A robot's welding torch lies in a half-round seat under a stem. This piece closes the seat from below. Heights are from the torch's axis.

- The torch's insulating handle is 24 mm in diameter where it is held.
- The stem's end is 42 mm round. Its flat face lies 0.5 mm above the axis and has two M4 threads, 9 mm deep, 16 mm either side of the axis.
- A knock of 150 N on the nozzle, 136 mm from the axis, must not turn the torch.
- The piece comes off downward with a hexagon key, and a welder's hand passes close to it.
- 1,500 are needed each year.

The knock twists the torch with 150 × 0.136 = 20 N m. Two M4 screws at 3 N m pull about 3.75 kN each. With friction of 0.15 on both halves of the seat, they hold 2 × 0.15 × 7500 × 0.012 = 27 N m.

For that, the clamp must press on the handle and never on the stem. Its face therefore stops 0.5 mm below the axis, which leaves a gap of 1 mm.

The piece is turned from 6061-T6 to the stem's 42 mm, and the half-round seat is milled across it. It reaches 21 mm below the axis, so 9 mm of metal remains under the handle. Counterbores seat the screws 8 mm below the axis. There an M4 × 16 engages 7.5 mm of thread, and its head is sunk. A 10 mm radius round the lower edge is there for the hand, but the counterbores cut through it. Left plain, they would have edges of about 29° at their outer sides, sharp enough to cut. Their mouths are therefore rounded by 0.5 mm, and so is the rim of the flat face. This shortens the thin walls outside the screws, but they still end 1.7 mm below the heads. The end edges of the seat lie against the handle, where no hand meets them, and are only deburred.

The model, in CadQuery:

```python
"""Torch clamp."""

import cadquery as cq

CLEAR = {2: 2.4, 2.5: 2.9, 3: 3.4, 4: 4.5, 5: 5.5, 6: 6.6, 8: 8.5}
HEAD = {2: 3.8, 2.5: 4.5, 3: 5.5, 4: 7, 5: 8.5, 6: 10, 8: 13}  # ISO 4762
CLAMP_GAP = 0.5
STEM_HEAD_R = 21
GUN_CLAMP_R = 12
GUN_SCREW_Y = 16
GUN_M = 4
GUN_CAP_H = 21
GUN_CAP_SEAT = 8
GUN_CAP_EDGE = 0.5  # rounds the edges that a hand can meet

gun_seat = cq.Workplane("YZ").circle(GUN_CLAMP_R).extrude(30, both=True)
screws = [(0, GUN_SCREW_Y), (0, -GUN_SCREW_Y)]

clamp = (
    cq.Workplane("XZ")
    .moveTo(0, -GUN_CAP_H)
    .lineTo(STEM_HEAD_R - 10, -GUN_CAP_H)
    .tangentArcPoint((STEM_HEAD_R, 10 - GUN_CAP_H), relative=False)
    .lineTo(STEM_HEAD_R, -CLAMP_GAP - GUN_CAP_EDGE)
    .tangentArcPoint((STEM_HEAD_R - GUN_CAP_EDGE, -CLAMP_GAP), relative=False)
    .lineTo(0, -CLAMP_GAP)
    .close()
    .revolve(360, (0, 0), (0, 1))
    .copyWorkplane(cq.Workplane("XY", origin=(0, 0, -GUN_CAP_H)))
    .pushPoints(screws)
    .circle(CLEAR[GUN_M] / 2)
    .cutBlind(GUN_CAP_H)
    .copyWorkplane(cq.Workplane("XY", origin=(0, 0, -GUN_CAP_H)))
    .pushPoints(screws)
    .circle(HEAD[GUN_M] / 2 + 0.25)
    .cutBlind(GUN_CAP_H - GUN_CAP_SEAT)
    .edges("%BSPLINE")
    .fillet(GUN_CAP_EDGE)  # the counterbores' mouths, the only such edges before the seat is cut
    .cut(gun_seat)
)

result = clamp
```
